The main door of an electrical cabinet carries the control plate and lets cooling air in. Datum is the cabinet's lower left front corner, x right, y rearward, z up, with the door's face on y 0 and its left edge at x 0. The opening runs from z 100 to 1165, and a second door begins at x 615. Hinge pivots stand at x 10, y 10. Foam 7 thick on a frame face at y 25 must be squeezed by about 2. Spring bolts of 8 mm leave through the top and bottom edges at x 590, y 12.5. The controls, about 4 kg on a plate behind, are seen and worked through x 69 to 569, z 750 to 1058. At least 80 cm² of air inlet is needed below z 350, closed to a 12 mm finger. Indoor use, 300 a year.

This is a shallow pan: 1.5 mm DC01, punched on a turret, with all four edges folded back 20 mm and the corners closed. The folds make the thin face stiff, and their depth squeezes the foam from 7 to 5 mm.

The door is 612 × 1060 mm, which leaves 3 mm to its neighbour and 2.5 mm above and below.

The 500 × 308 window leaves 69 mm of face on the hinged side and 43 mm on the free side. Holes of 8.5 mm in the top and bottom edges pass the bolts, 22 mm from the free edge.

Air enters through 30 clusters of eleven holes, of 8, 5.5 and 3.5 mm. Together they open about 97 cm², and the largest stops a finger. With 330 round holes in three sizes, a turret punch with standard tools is the natural choice.

The model, in CadQuery:

```python
"""Wide door. Origin: the middle of its face, which lies at x 306, z 632.5 from the cabinet's corner.

The constants for places count x from the cabinet's middle, at 390 from that corner, and z from its foot.
"""

import cadquery as cq

BOTH = (-1, 1)
WIDTH = 780
SKIN = 1.5
SIDE = WIDTH / 2
PLINTH, CAP_Z = 100, 1165  # the door opening lies between them
MIDDLE_Z = (PLINTH + CAP_Z) / 2
VENT_ROWS, VENT_PITCH = 3, 44.5  # clusters of eleven holes
VENT_HOLES = (8, 5.5, 3.5)  # at a cluster's corners, on its diagonals, on its middle line
VENT_SPAN = 0.72  # a cluster's corner holes apart, as a share of the pitch
DOOR_VENT_COLUMNS, DOOR_VENT_X, DOOR_VENT_Z = 10, -89, 262
DOOR_GAP, DOOR_DEPTH = 2.5, 20
DOOR_H = CAP_Z - PLINTH - 2 * DOOR_GAP
WIDE_W = 612
WIDE_X = WIDE_W / 2 - SIDE
DOOR_BOLT_X = 200
DOOR_BOLT_Y = 12.5
DOOR_BOLT_D = 8
WINDOW_X, WINDOW_Z, WINDOW_W, WINDOW_H = -71, 904, 500, 308


def channel(plane, width, length, depth, t):
    """A sheet with two opposite edges folded to the rear, bent with an inside radius of t."""
    x = width / 2
    return (
        cq.Workplane(plane)
        .moveTo(-x, depth)
        .lineTo(-x, 2 * t)
        .tangentArcPoint((-x + 2 * t, 0), relative=False)
        .lineTo(x - 2 * t, 0)
        .tangentArcPoint((x, 2 * t), relative=False)
        .lineTo(x, depth)
        .lineTo(x - t, depth)
        .lineTo(x - t, 2 * t)
        .tangentArcPoint((x - 2 * t, t), relative=False)
        .lineTo(-x + 2 * t, t)
        .tangentArcPoint((-x + t, 2 * t), relative=False)
        .lineTo(-x + t, depth)
        .close()
        .extrude(length / 2, both=True)
    )


def vents(middle, columns, pitch):
    """The holes of a field of clusters."""
    large, medium, small = VENT_HOLES
    x, z = VENT_SPAN * pitch / 2, VENT_SPAN * VENT_PITCH / 2
    clusters = [
        ((i - (columns - 1) / 2) * pitch, (j - (VENT_ROWS - 1) / 2) * VENT_PITCH)
        for i in range(columns)
        for j in range(VENT_ROWS)
    ]
    holes = cq.Workplane("XZ", origin=(middle[0], 0, middle[1]))
    for d, places in (
        (large, [(a * x, b * z) for a in BOTH for b in BOTH]),
        (medium, [(a * x / 2, b * z / 2) for a in BOTH for b in BOTH]),
        (small, [(0, -z), (0, 0), (0, z)]),
    ):
        holes = holes.pushPoints([(u + p, v + q) for u, v in clusters for p, q in places]).circle(d / 2)
    return holes.extrude(-SKIN)


def pan(width, height, depth):
    """A face on y = 0 with its four edges folded to the rear; the upright ones close the corners."""
    upright = channel("XY", width, height - 4 * SKIN, depth, SKIN)
    level = channel("ZY", height, width - 4 * SKIN, depth, SKIN)
    corners = (
        cq.Workplane("XY")
        .pushPoints([(s * (width - SKIN) / 2, (3 * SKIN + depth) / 2) for s in BOTH])
        .rect(SKIN, depth - 3 * SKIN)
        .extrude(height / 2, both=True)
    )
    return upright.union(level).union(corners)


def make_wide_door():
    window = (
        cq.Workplane("XZ", origin=(WINDOW_X - WIDE_X, 0, WINDOW_Z - MIDDLE_Z))
        .rect(WINDOW_W, WINDOW_H)
        .extrude(-SKIN)
    )
    bolt = (
        cq.Workplane("XY", origin=(DOOR_BOLT_X - WIDE_X, DOOR_BOLT_Y, -DOOR_H / 2))
        .circle((DOOR_BOLT_D + 0.5) / 2)
        .extrude(DOOR_H)
    )
    return (
        pan(WIDE_W, DOOR_H, DOOR_DEPTH)
        .cut(window)
        .cut(bolt)
        .cut(vents((DOOR_VENT_X - WIDE_X, DOOR_VENT_Z - MIDDLE_Z), DOOR_VENT_COLUMNS, VENT_PITCH))
    )


result = make_wide_door()
```
